We need the tube of a natural-draught condenser for R134a, hung on the open back of a cabinet. Hot vapour enters at the top and liquid leaves at the bottom. Allow for 20 bar.

Datum: cabinet middle x = 0, floor z = 0, y backward. The discharge line comes up to z = 953 at x = 112, y = 205; the drier's mouth faces up at z = 240, x = -112, y = 208. Both have 4.8 mm bores and take 8 mm of tube, brazed. The tails must pass between flanges whose edges are at x = ±127.5.

Vertical 1.5 mm wires, 10 mm apart, get welded to both faces of the tube, over x = ±95 in front and ±125 behind. The front wires' rear faces are at y = 268.5. Stay within x = ±133 and z = 105 to 1,020. 20,000 a year, in room air.

The wires need flat, parallel runs to weld to, so the tube is a serpentine in one plane. I use 4.7 × 0.7 mm mild steel: it resistance welds to steel wire and enters the 4.8 mm bores with 0.1 mm to spare for the braze. At 20 bar the hoop stress is only 2 × 2.35 / 0.7, about 7 MPa.

Seventeen runs at 54 mm pitch fill the height from z = 116 to 980. Each return is two quarter bends of 20 mm radius, over four diameters, with 14 mm straight between them. The runs are straight to x = ±102 or more, past the last front wire. In all that is about 5.1 m of tube, or 0.075 m² of surface before the wires add theirs.

The tails bend at 10 mm radius, just over two diameters. The lower one climbs to z = 270 and turns down into the drier. It is CNC bent in one length, and painted with its ends capped once the wires are on.

The model, in CadQuery:

```python
"""Condenser tube."""

import math

import cadquery as cq

SHEET = 1
DEPTH = 266
LAP = 8
STEEL_TUBE = (4.7, 0.7)
STEEL_BEND = 10
LINE_Y = 238
RUNS = 17
RUN_Z = 116
RUN_PITCH = 54
RUN_HALF = 125
RUN_END = 112
WIRE_D = 1.5
RUN_TOP, RUN_Y = RUN_Z + (RUNS - 1) * RUN_PITCH, DEPTH + SHEET + WIRE_D + STEEL_TUBE[0] / 2
HOT_END = (RUN_END, 205, 945)
DRIER_Y = 208
DRIER_Z = 150
DRIER_L = 90
SERPENTINE = [(-RUN_END, DRIER_Y, DRIER_Z + DRIER_L - LAP), *[(-RUN_END, y, DRIER_Z + DRIER_L + 30) for y in (DRIER_Y, LINE_Y)], (-RUN_END, LINE_Y, RUN_Z), (-RUN_END, RUN_Y, RUN_Z),
              *[((-1) ** i * RUN_HALF, RUN_Y, RUN_Z + (i + k) * RUN_PITCH) for i in range(RUNS - 1) for k in (0, 1)],
              (RUN_END, RUN_Y, RUN_TOP), (*HOT_END[:2], RUN_TOP), HOT_END]
SERPENTINE_BENDS = [STEEL_BEND] * 4 + [20] * (2 * RUNS - 2) + [STEEL_BEND] * 2


def pipe(points, radius, d, wall):
    pts = [cq.Vector(*p) for p in points]
    edges, start = [], pts[0]
    for before, corner, after, r in zip(pts, pts[1:], pts[2:], radius):
        u, v = (corner - before).normalized(), (after - corner).normalized()
        setback = r * math.tan(u.getAngle(v) / 2)
        bend_start, bend_end = corner - u * setback, corner + v * setback
        edges.append(cq.Edge.makeLine(start, bend_start))
        edges.append(cq.Edge.makeTangentArc(bend_start, u, bend_end))
        start = bend_end
    edges.append(cq.Edge.makeLine(start, pts[-1]))
    path = cq.Wire.assembleEdges(edges)

    return (
        cq.Workplane(cq.Plane(origin=points[0], normal=pts[1] - pts[0]))
        .circle(d / 2)
        .circle(d / 2 - wall)
        .sweep(path, transition="transformed")
    )


result = pipe(SERPENTINE, SERPENTINE_BENDS, *STEEL_TUBE)
```
